The outer end of a watch's hairspring hangs from a small stud. This part holds the stud and lets a watchmaker turn it about the balance axis to even the beat.

- It sits on a fixed steel round, 2.50 mm across, between the balance cock and a 3.1 mm head, 0.40 mm apart. A second ring, 0.20 mm thick, shares that gap. Parts go on before the round is pressed into the cock.
- Stud: axis 3.80 mm from the balance axis. Its neck is 0.60 mm across and 0.20 mm long, between 0.80 mm ends. It must go in and out sideways, without tools that could bend the hairspring.
- Adjustment of 15° each way, by hand; it must then stay put. The hairspring's torque is below 0.01 N mm.
- 100,000 a year.

Both jobs are grips, so one flat spring can do them. I blank it from hardened spring steel and tumble it. It is 0.18 thick, which leaves 0.02 of play in the stud's neck and as much under the head. At 0.20 it would fill both: strip slightly over size wouldn't enter the neck, and would bind under the head.

The ring has a bore of 2.46 and a 0.25 slit. On the 2.50 round it opens by 0.04, a strain of 0.235 x 0.02/1.465² = 0.2 %, and friction holds the setting. How firmly has to be tried on samples. The head above keeps it from lifting off.

The arm, 1.1 wide, is slotted into two tines, each 0.3 wide. The stud's neck enters through a flared mouth, passes a 0.50 gap and snaps into a 0.56 hole. At the gap, 1.93 from the root, each tine bends 0.05: 1.5 x 0.3 x 0.05/1.93² = 0.6 %. Hardened spring steel takes about 0.8 %. That leaves little for a notch, and the slot's two inner corners lie just where the tines are strained most. Left sharp, they could crack a tine, and a radius of 0.1 would still raise the strain by a third, to all that the steel takes. Theirs is 0.2, which raises it by a sixth, to 0.7 %: close to the limit but within it. At rest each tine presses with about 3 x 206,000 x 0.000405 x 0.02/1.8³ = 0.9 N.

CAD program (CadQuery, mm):

```python
"""Stud carrier. Its arm is a spring fork, into which the stud's neck snaps from the end."""

import cadquery as cq

PINCH = 0.04
SHOCK_D = 2.5
INDEX_T = 0.18  # leaves 0.02 of play in the stud's neck, and under the head
INDEX_R = 1.7
INDEX_SLIT = 0.25
STUD_NECK = 0.6
CURB_R = 3.8
STUD_ARM, STUD_SLOT = [(0, 0.55), (CURB_R + 0.5, 0.55)], [(1.8, 0.25), (CURB_R + 0.2, 0.25), (CURB_R + 0.5, 0.35)]
SLOT_CORNER = 0.2  # at the slot's inner end, where the tines are strained most


def mirrored(half):
    """A polygon that is symmetric about x."""
    corners = [(x, -y) for x, y in half] + [(x, y) for x, y in reversed(half)]
    return cq.Workplane("XY").polyline(corners).close()


def disc(d, centre=(0, 0)):
    return cq.Workplane("XY").moveTo(*centre).circle(d / 2)


# A ring that springs onto a round.
slit = cq.Workplane("XY").box(INDEX_SLIT, 2 * INDEX_R, INDEX_T, centered=(True, False, False))
ring = (
    disc(2 * INDEX_R).extrude(INDEX_T)
    .union(mirrored(STUD_ARM).extrude(INDEX_T))
    .cut(disc(SHOCK_D - PINCH).extrude(INDEX_T))
    .cut(slit)
)

result = (
    ring
    .cut(mirrored(STUD_SLOT).extrude(INDEX_T).edges("|Z and <X").fillet(SLOT_CORNER))
    .cut(disc(STUD_NECK - PINCH, (CURB_R, 0)).extrude(INDEX_T))
)
```
